- Carries the propulsion motor at the open end of a drone's tail cone, and comes out rearward with it.
- Datum: the cone's rear edge, on the motor axis.
- The cone ends in a bonded metal ring, 64.8 mm bore and 68.9 mm outside. It reaches from 0.2 mm behind the edge to 30 mm ahead of it.
- Four M4 screws enter through the ring 22 mm ahead of the edge: one level on each side and one 68° below that.
- Motor: 72 mm across, with four M4 threads on a 36 mm circle at 45° and four air openings on a 43 mm circle between them. Its base sits 2 mm behind the edge.
- A controller tray, 36 mm wide, is clamped from inside under the two lower motor screws and sheds heat here.
- Thrust up to 100 N forward; torque 3.9 N m.
- Cooling air and three 4.5 mm motor leads must pass.
- Yearly need: 120.

Thrust pushes this piece into the cone, so I make it a cup with a shoulder. The 72 mm flange bears on the ring's end and takes the 100 N. The screws mainly see torque: 3.9 / 0.0324 = 120 N, or 30 N each.

It is turned from 6061-T6 bar and then drilled. The metal leads the controller's heat away and holds M4 threads in its 4 mm wall. The cup is 64.7 mm across, 0.1 mm under the ring's bore, and reaches 28 mm in, past the screws.

The floor is 4 mm thick. Four 13 mm holes on the 43 mm circle give 530 mm² for air, and the motor leads share one of them. They end 0.3 mm inside the cup's wall, so a larger hole on that circle would cut into it. A 12 mm hole clears the middle. The piece is anodised black.

On sharp edges the motor's shaking would chafe the leads through and short the phases. So both edges of all four 13 mm holes are broken by 0.2 mm, which leaves 0.1 mm to the cup's wall. The three leads also run in a braided sleeve of 0.5 mm wall, from the controller's plug into the motor: their bundle is 9.7 mm across, 10.7 mm with the sleeve, and passes the 13 mm hole. It fills 90 mm² there, so 440 mm² of the 530 stay open for air. The model still lacks the sleeve, which must be on the leads before they go through the hole.

The model, in CadQuery:

```python
"""Pusher bulkhead. A cup that fits the tail ring up to its shoulder. z points aft from the skin's edge, and y down."""

import cadquery as cq

PUSHER_PCD = 36
BULKHEAD_VENTS = (43, 13)  # circle, diameter
VENT_BREAK = 0.2  # off the vents' edges; the cup's wall is 0.3 away
TAIL_RING = [(32.4, -30), (34.45, -30), (34.45, 0.2), (32.9, 0.2), (32.4, -0.3)]
BULKHEAD_CUP = [(6, 2), (36, 2), (36, 0.2), (32.35, 0.2), (32.35, -27.4), (31.75, -28), (28.3, -28), (28.3, -2), (6, -2)]
CONE_SCREW, CONE_SCREW_ANGLES = 22, (0, 68)  # from the skin's edge; below the level on each side


def turned(*outline):
    """A piece of that half section, radius and height, about z."""
    return cq.Workplane("XZ").polyline(outline).close().revolve(360, (0, 0, 0), (0, 1, 0))


cup = (
    turned(*BULKHEAD_CUP)
    .faces(">Z")
    .workplane(origin=(0, 0, 2))
    .polarArray(PUSHER_PCD / 2, 45, 360, 4)
    .hole(4.5)
    .polarArray(BULKHEAD_VENTS[0] / 2, 0, 360, 4)
    .hole(BULKHEAD_VENTS[1])  # wires and cooling air
)

# The motor leads pass one of these edges in a braided sleeve
cup = (
    cup.edges("%CIRCLE")
    .filter(lambda edge: abs(edge.radius() - BULKHEAD_VENTS[1] / 2) < 0.01)
    .chamfer(VENT_BREAK)
)

screw = (
    cq.Workplane("YZ", origin=(TAIL_RING[1][0], 0, -CONE_SCREW))
    .circle(2)
    .extrude(10, both=True)  # M4
)
for angle in CONE_SCREW_ANGLES:
    for turn in (angle, 180 - angle):
        cup = cup.cut(screw.rotate((0, 0, 0), (0, 0, 1), turn))

result = cup
```
